- Tilts in a robot's forearm fork and houses the tool's motor. Datum: the tilt axis at mid-fork; y left, z up, tool down.
- Fork: inner faces, as cast, at y ±38; end wall 82 mm behind the axis. A 3 mm notch on top of the left cheek, straight above the axis, marks the tilt's zero; the body needs its own in line with it.
- Right: gear output, face at y −29, Ø44 spigot, eight M4 on Ø25 and, on that circle at the front, between two screws, a Ø3 hole for a clocking pin, whose Ø2 shank is pressed into the body. Its fixed Ø62 case reaches in to y −32.
- Left: a hollow bearing stub with a Ø55 spigot, four M3 on Ø42. The gear's screws and the motor's leads pass through its Ø34 bore.
- Below: the tool drive enters from underneath, seating at z −64: Ø58 spigot, four M4 at (±36, ±17). Its motor is 40 mm square, Ø54 over the corners, and reaches z 42.
- A removable lid on top, 62 mm square on four M3 at (±26, ±26), gives access to the motor.
- Torque 35 N·m at the peak; 7 kg hangs 112 mm below the axis.
- Splashes. Annual need: 200.

The body is a box round a motor with precise seats on four sides. A356 sand cast round one core gives the box, and milling gives the seats. Aluminium also carries off the motor's heat. The side and top walls are 5 mm.

At 70 mm wide it clears the fork by 3 mm each side, which allows for the fork's cast faces.

On the right a 63.6 mm cup takes in the end of the gear's case. Behind it the output's wall is 4 mm thick, from y −29 to −25. The M4 heads end at −21 and the motor's side is at −20, so the wall can't grow by more than 1 mm. Eight screws at 3 N·m grip 8 × 3,750 N × 0.125 × 12.5 mm = 47 N·m against 35.

On the left a Ø34 bore behind the stub's seat lets a driver reach those screws, whose heads span 32 mm. Below, the Ø58 bore passes the motor's 54 mm corners. A 40 × 40 mm hatch opens the top.

CAD program (FreeCAD, mm):

```python
"""Wrist body."""

import math

import FreeCAD as App
import Part
from FreeCAD import Vector

LEFT = Vector(0, 1, 0)
RIGHT = Vector(0, -1, 0)
UP = Vector(0, 0, 1)
DOWN = Vector(0, 0, -1)
DRAFT = 1.2
WALL = 4
CAST_FILLET = 3
SEAT_STOCK = 1.8
LEAD_IN = 0.5
PILOT = 3
DOWEL_SHANK = {3: 2}
THREAD = {3: (0.5, 2.5, 3.4), 4: (0.7, 3.3, 4.5)}  # pitch, core and clear; ISO 261 and 273
ZERO_NOTCH = 3
# a bolt circle: circle, count, thread, start
REDUCER_J5 = {"body": (62, 14), "output": (44, 17), "output_ring": (25, 8, 4, 22.5), "dowel": 3}
CASE_ROOM = 1.6
BEARING_J5_BORE = 55
HUB_WEB = 6
FORE_FLOOR = 46
WRIST_HALF = 35
WRIST_TOP = 51
WRIST_FOOT = -64
COLLAR_R = 44
WRIST_SIDE = [(27, 43, 10), (-27, 43, 10), (0, 0, 46), (-22, -34, 10), (22, -34, 10), (0, 0, 46)]
WRIST_LID_SCREWS = (52, 52)
WRIST_HATCH = (40, 40)
COLLAR_SCREWS = [(x, y) for x in (36, -36) for y in (17, -17)]
WRIST_ROOM = [(26, 40, 6), (-26, 40, 6), (0, 0, 41), (0, -10, 35), (0, 0, 41)]
WRIST_NECK = -54
J5_SCREW_SEAT = 25
J5_ACCESS = 34
STUB_RING = (42, 4, 3, 45)
SPIGOT = (58, 6)
ORIGIN = (0, 0)


def side(y):
    """The plane across the arm at y; its x and y are the robot's x and z, and it looks to the right."""
    return App.Placement(Vector(0, y, 0), App.Rotation(Vector(1, 0, 0), 90))


def level(z):
    return App.Placement(Vector(0, 0, z), App.Rotation())


def outline(circles, plane, inset=0.0):
    """The arcs and tangents round a chain of circles, in their order."""
    turns = []
    for (ax, ay, ra), (bx, by, rb) in zip(circles, circles[1:] + circles[:1]):
        length = math.hypot(bx - ax, by - ay)
        turns.append(math.atan2(by - ay, bx - ax) - math.acos((ra - rb) / length))

    def point(circle, turn):
        x, y, r = circle
        return plane.multVec(Vector(x + (r - inset) * math.cos(turn), y + (r - inset) * math.sin(turn), 0))

    edges = []
    for k, circle in enumerate(circles):
        before, after = turns[k - 1], turns[k]
        middle = before + (after - before) % (2 * math.pi) / 2
        start, end = point(circle, before), point(circle, after)
        edges.append(Part.Arc(start, point(circle, middle), end).toShape())
        edges.append(Part.LineSegment(end, point(circles[(k + 1) % len(circles)], after)).toShape())
    return Part.Wire(edges)


def corners(size, at=(0, 0)):
    return [(at[0] + a * size[0] / 2, at[1] + b * size[1] / 2) for a, b in ((1, 1), (-1, 1), (-1, -1), (1, -1))]


def oblong(size, radius, at=(0, 0)):
    return [(x, y, radius) for x, y in corners((size[0] - 2 * radius, size[1] - 2 * radius), at)]


def around(ring):
    circle, count, thread, start = ring
    turns = [math.radians(start + 360 * k / count) for k in range(count)]
    return [(circle / 2 * math.cos(t), circle / 2 * math.sin(t)) for t in turns]


def on(plane, spots):
    return [plane.multVec(Vector(x, y, 0)) for x, y in spots]


def lean(length):
    """What the draft takes off over a length."""
    return length * math.tan(math.radians(DRAFT))


def prism(circles, plane, length):
    return Part.Face(outline(circles, plane)).extrude(plane.Rotation.multVec(Vector(0, 0, length)))


def rounded(circles, half):
    """A cored room with its fillets."""
    room = prism(circles, side(half), 2 * half)
    rims = [e for e in room.Edges if abs(abs(e.CenterOfMass.y) - half) < 1e-4]
    return room.makeFillet(CAST_FILLET, rims).Solids[0]


def drafted(circles, half, extra):
    """An outline drawn to both sides of the parting at y = 0; it has its own size at half and runs on by extra."""
    right = Part.makeLoft([outline(circles, side(0), -lean(half)),
                           outline(circles, side(-half - extra), lean(extra))], True, True)
    return right.fuse(right.mirror(Vector(0, 0, 0), Vector(0, 1, 0))).Solids[0]


def block(x, y, z):
    """A box between pairs of limits."""
    return Part.makeBox(x[1] - x[0], y[1] - y[0], z[1] - z[0], Vector(x[0], y[0], z[0]))


def rod(d, plane, start, end):
    base = plane.multVec(Vector(0, 0, min(start, end)))
    return Part.makeCylinder(d / 2, abs(end - start), base, plane.Rotation.multVec(Vector(0, 0, 1)))


def upright(d, start, end):
    """A rod about z with its seam at the left."""
    return rod(d, level(0), start, end).rotated(Vector(0, 0, 0), UP, 90)


def turned(points):
    """The solid about z whose half section has these corners (radius, z)."""
    section = Part.makePolygon([Vector(r, 0, z) for r, z in points + points[:1]])
    return Part.Face(section).revolve(Vector(0, 0, 0), Vector(0, 0, 1), 360)


def without(body, tools):
    """The body after each tool in turn."""
    for tool in tools:
        body = body.cut(tool).Solids[0]
    return body


def dowel_spot(reducer):
    """The dowel that clocks a link stands on the output's bolt circle, between two screws."""
    return reducer["output_ring"][0] / 2, 0


def removed(way, spots, wall):
    """The metal that these features take away."""
    tool = turned([(0, 0.3)] + wall)
    turn = App.Rotation(Vector(0, 0, 1), way)
    return [tool.transformed(App.Placement(spot, turn).toMatrix()) for spot in spots]


def tapped(way, spots, d, depth):
    r = d / 2
    pitch, core = THREAD[d][:2]
    core = core / 2
    drill_depth = depth + 2.5 * pitch
    return removed(way, spots, [(r, 0.3), (r, -depth), (core, -depth), (core, -drill_depth),
                                (0, -drill_depth - core * math.tan(math.radians(20)))])


def bored(way, spots, d, depth):
    r = d / 2
    return removed(way, spots, [(r, 0.3), (r, -depth), (0, -depth)])


def seat(way, spots, d, depth):
    """An H7 bore with a lead-in."""
    r = d / 2
    return removed(way, spots, [(r + LEAD_IN + 0.3, 0.3), (r, -LEAD_IN), (r, -depth), (0, -depth)])


def notch(plane, start, end, depth):
    """A zero mark, from its round end out through an edge."""
    r = ZERO_NOTCH / 2
    bottom = plane.multiply(level(-depth))
    return [prism([(*start, r), (*end, r)], bottom, depth + 0.3)]


def cup_floor(reducer, rim):
    """How far from the middle the floor of the cup lies, in which a hub takes in its reducer."""
    return rim - reducer["body"][1] - 1


def hub_bosses(reducer, rim, hub, screw_seat):
    """What stands inside a hub round its cup and under the output's screws."""
    return [rod(reducer["body"][0] + 2 * WALL + 1, side(0), cup_floor(reducer, rim) - HUB_WEB, hub),
            rod(reducer["output"][0] + 8, side(0), screw_seat - SEAT_STOCK, hub)]


def output_cuts(reducer, rim, hub, screw_seat):
    """A hub's right side: the cup, and in its floor the output's pilot, screws and dowel."""
    ring, floor, face = reducer["output_ring"], cup_floor(reducer, rim), rim - reducer["output"][1]
    return [*bored(RIGHT, on(side(-hub), [ORIGIN]), reducer["body"][0] + CASE_ROOM, hub - floor),
            *seat(RIGHT, on(side(-floor), [ORIGIN]), reducer["output"][0], floor - face),
            *bored(RIGHT, on(side(-face), around(ring)), THREAD[ring[2]][2], face - screw_seat + 1),
            *bored(RIGHT, on(side(-face), [dowel_spot(reducer)]), DOWEL_SHANK[reducer["dowel"]], face - screw_seat + 1)]


def wrist_skin():
    skin = drafted(WRIST_SIDE, WRIST_HALF, 5)
    skin = skin.fuse(upright(2 * COLLAR_R, WRIST_FOOT, -5)).Solids[0]
    return skin.common(block((-60, 60), (-WRIST_HALF, WRIST_HALF), (WRIST_FOOT - 1, WRIST_TOP))).Solids[0]


def wrist_room():
    """The hollow round the tool's motor"""
    room = rounded(WRIST_ROOM, WRIST_HALF - 5)
    neck = upright(2 * COLLAR_R - 12, WRIST_NECK, 0)
    neck = neck.common(block((-60, 60), (5 - WRIST_HALF, WRIST_HALF - 5), (WRIST_FOOT, 1))).Solids[0]
    room = room.fuse(neck).Solids[0]
    room = without(room, [*hub_bosses(REDUCER_J5, FORE_FLOOR, WRIST_HALF, J5_SCREW_SEAT),
                          rod(BEARING_J5_BORE + 3, side(0), -WRIST_HALF, -J5_SCREW_SEAT)])
    room = without(room, [block((x - 5 - 9 * (x < 0), x + 5 + 9 * (x > 0)), (y - 5, y + 5), (WRIST_TOP - 10, WRIST_TOP))
                          for x, y in corners(WRIST_LID_SCREWS)])
    return room.fuse(prism(oblong(WRIST_HATCH, 8), level(WRIST_TOP - 8), 9)).Solids[0]


def wrist_cuts():
    return [*output_cuts(REDUCER_J5, FORE_FLOOR, WRIST_HALF, J5_SCREW_SEAT),
            *notch(level(WRIST_TOP), (0, WRIST_HALF - 1.5), (0, WRIST_HALF + 3), 2),
            *seat(LEFT, on(side(WRIST_HALF), [ORIGIN]), BEARING_J5_BORE, PILOT),
            *bored(LEFT, on(side(WRIST_HALF - PILOT), [ORIGIN]), J5_ACCESS, WRIST_HALF - PILOT - J5_SCREW_SEAT + 0.5),
            *bored(LEFT, on(side(SEAT_STOCK - J5_SCREW_SEAT), [ORIGIN]), J5_ACCESS - 1, SEAT_STOCK),
            *tapped(LEFT, on(side(WRIST_HALF - PILOT), around(STUB_RING)), STUB_RING[2], 8.5),
            *seat(DOWN, on(level(WRIST_FOOT), [ORIGIN]), SPIGOT[0], WRIST_NECK - WRIST_FOOT + 1),
            *tapped(DOWN, on(level(WRIST_FOOT), COLLAR_SCREWS), 4, 7.5),
            *tapped(UP, on(level(WRIST_TOP), corners(WRIST_LID_SCREWS)), 3, 7)]


result = without(wrist_skin(), [wrist_room(), *wrist_cuts()]).removeSplitter()
Part.show(result)
```
